- Carry a feeder's controller behind and below its body, with the panel facing up and back at 45°.
- The body is a channel with a flat underside. From its rear end, M4 bolt holes lie 9 and 28 mm forward, 20 mm either side of centre. Another part starts 36 mm forward.
- The controller's case is 83 × 58 mm at its widest. From its centre, x up the slope, screws of 2.9 mm enter it at (0, ±20) and (±22, -8). An M4 earth stud stands at (0, -9.5). A moulding scar up to 5 mm across stands proud at the centre.
- Nothing may hang more than 70 mm below the channel's underside.
- A hand may lean on the controller's lower end with 50 N.
- Indoors; 500 a year.

One strip of 5052-H32 sheet with a single 45° bend joins body and controller. It is laser-cut with all its holes and then bent, at an inside radius of 5 mm on 4 mm sheet.

The leaning hand sets the thickness. Fifty newtons at 79 mm from the bend deflects a 58 mm wide strip by 0.4 mm at 4 mm thick, but by 3 mm at 2 mm thick. Pressed square to its slope, the strip sees about 34 MPa through the first pair of bolt holes.

The flat arm is 39 mm long, which takes both pairs of bolts and stops 1 mm short of the part in front. The sloping arm is 78 mm long, about as far as the case reaches, and ends 58 mm below the channel. A 6 mm hole clears the moulding scar so that the case sits flat. The earth stud has its own 4.5 mm hole.

The model, in FreeCAD:

```python
"""Tail. The origin is where its two upper faces would meet, 4 mm behind the channel's rear end; x points forward.

KNEE_X, REAR_END_X and TAIL_BOLTS count from the channel's front end.
"""

from math import radians, tan
import FreeCAD as App
import Part
from FreeCAD import Vector

CLEAR = {3: 3.4, 4: 4.5, 6: 6.6}  # clearance holes by thread
END_HOLE = 11
BOLT_Y = 20
REAR_END_X = -206
TAIL_BOLTS = [(x, y) for x in (REAR_END_X - END_HOLE, -198) for y in (-BOLT_Y, BOLT_Y)]
SLOPE, KNEE_X, TAIL_L, TAIL_T, TAIL_R = 45, -230, 78, 4, 5
TAIL_FLAT, SCAR_D = 39, 6  # a hole clears the case's sprue scar
CASE_W = 58
CASE_DOWN = 37.5
POSTS, STUMPS = [(0, -20), (0, 20)], [(-22, -8), (22, -8)]  # bosses in the case
EARTH_STUD = (0, -9.5)


def hole(x, y, diameter):
    """A cutter through a plate whose upper face is at z = 0."""
    return Part.makeCylinder(diameter / 2, TAIL_T + 2, Vector(x, y, -TAIL_T - 1))


def fillet_at(shape, point, radius):
    """Round the edge whose middle is at the point."""
    edge = min(shape.Edges, key=lambda e: e.CenterOfMass.distanceToPoint(point))
    return shape.makeFillet(radius, [edge])


slope = App.Rotation(Vector(0, 1, 0), -SLOPE)
down, under = slope.multVec(Vector(-1, 0, 0)), slope.multVec(Vector(0, 0, -TAIL_T))
crook = Vector(TAIL_T * tan(radians(SLOPE / 2)), 0, -TAIL_T)

section = Part.makePolygon([
    Vector(TAIL_FLAT, 0, 0),
    Vector(0, 0, 0),
    down * TAIL_L,
    down * TAIL_L + under,
    crook,
    Vector(TAIL_FLAT, 0, -TAIL_T),
    Vector(TAIL_FLAT, 0, 0),
])
tail = Part.Face(section).extrude(Vector(0, CASE_W, 0)).translated(Vector(0, -CASE_W / 2, 0))
tail = fillet_at(tail, crook, TAIL_R)
tail = fillet_at(tail, Vector(0, 0, 0), TAIL_R + TAIL_T)

flat_holes = [hole(x - KNEE_X, y, CLEAR[4]) for x, y in TAIL_BOLTS]

slope_holes = [hole(-CASE_DOWN, 0, SCAR_D)]
slope_holes += [hole(x - CASE_DOWN, y, CLEAR[3]) for x, y in POSTS + STUMPS]
slope_holes.append(hole(EARTH_STUD[0] - CASE_DOWN, EARTH_STUD[1], CLEAR[4]))
slope_holes = [h.rotated(Vector(0, 0, 0), Vector(0, 1, 0), -SLOPE) for h in slope_holes]

result = tail.cut(flat_holes + slope_holes)
Part.show(result)
```
